In each of a clamp's two pull rods this part links an upper eye to a yoke through disc springs, so that the rod gives once the sheet is gripped; 120 a year. Measured from the yoke's top face, the eye begins 31.5 mm up with an M42x2 thread 39 mm deep and a 16 mm locknut under it, while below come the yoke's 60 mm head with a 24.5 mm hole, a 14 mm plate, springs drawn up to 96.9 mm, a 12 mm seat and M24x2 nuts of 21.5 and 12 mm. The springs are preloaded to 46 kN against the yoke, the clamp then pulls with up to 67.5 kN, and on opening the yoke pushes the beam up through this part with about 5 kN.

The two ends live differently, so they have different threads.

- **Below:** the springs keep the stud stretched, and the load only moves between 46 and 67.5 kN. On M24x2, with 384 mm², that is an amplitude of 28 MPa.
- **Above:** the eye takes the whole swing, from 5 kN push to 67.5 kN pull. The M42 thread's undercut, 39 mm across, sees an amplitude of 36 kN/1195 mm² = 30 MPa. An M24 thread there would see 94 MPa, far beyond what a cut thread endures.

Between them a 12 mm collar rests on the yoke. It holds the preload and lifts the beam. Turned from quenched and tempered 42CrMo4 hexagon bar, 46 mm across flats, it gets its spanner flats without milling.

The lower end is 222 mm long, 5.6 mm more than the stack and both nuts. Its thread runs 52 mm, so the nut can start on the relaxed springs and draw them up.

The model, in OpenSCAD:

```openscad
// Rod stud. M24x2 below, M42x2 above. The springs hold its collar down on the yoke, which lifts the beam by it.

$fn = 96;

PITCH = 2;
ROOT_R = 0.8;
STUD_D = 24;
ADJUSTER_D = 42;
STUD_FLATS = 46;
STUD_HEX = 12;
STUD_ENDS = [-222, 66];
CENTRE_D = 6;

low = STUD_ENDS[0];
high = STUD_ENDS[1];

// Points of an arc, as (radius, z).
function arc(centre, r, from, to, steps = 12) =
    [for (i = [0 : steps])
        let (a = from + (to - from) * i / steps)
        centre + r * [cos(a), sin(a)]];

// DIN 76 undercut as part of a turned profile, from the shoulder up to the thread.
function thread_relief(d, shoulder) =
    let (root = d / 2 - 0.75 * PITCH, r = PITCH / 2)
    concat(
        arc([root + r, shoulder + r], r, 270, 180),
        [[root, shoulder + 2 * PITCH], [d / 2, shoulder + 3.5 * PITCH]]
    );

module hexagon(flats, z0, z1) {
    translate([0, 0, z0])
        cylinder(r = flats / sqrt(3), h = z1 - z0, $fn = 6);
}

union() {
    rotate_extrude()
        polygon(concat(
            [
                [0, low + CENTRE_D * sin(60)],
                [CENTRE_D / 2, low],
                [STUD_D / 2 - 1.5, low],
                [STUD_D / 2, low + 1.5]
            ],
            arc([STUD_D / 2 + ROOT_R, -ROOT_R], ROOT_R, 180, 90),
            [
                [STUD_FLATS / 2 - 1, 0],
                [STUD_FLATS / 2 - 1, STUD_HEX]
            ],
            thread_relief(ADJUSTER_D, STUD_HEX),
            [
                [ADJUSTER_D / 2, high - 1.5],
                [ADJUSTER_D / 2 - 1.5, high],
                [0, high]
            ]
        ));
    hexagon(STUD_FLATS, 0, STUD_HEX);
}
```
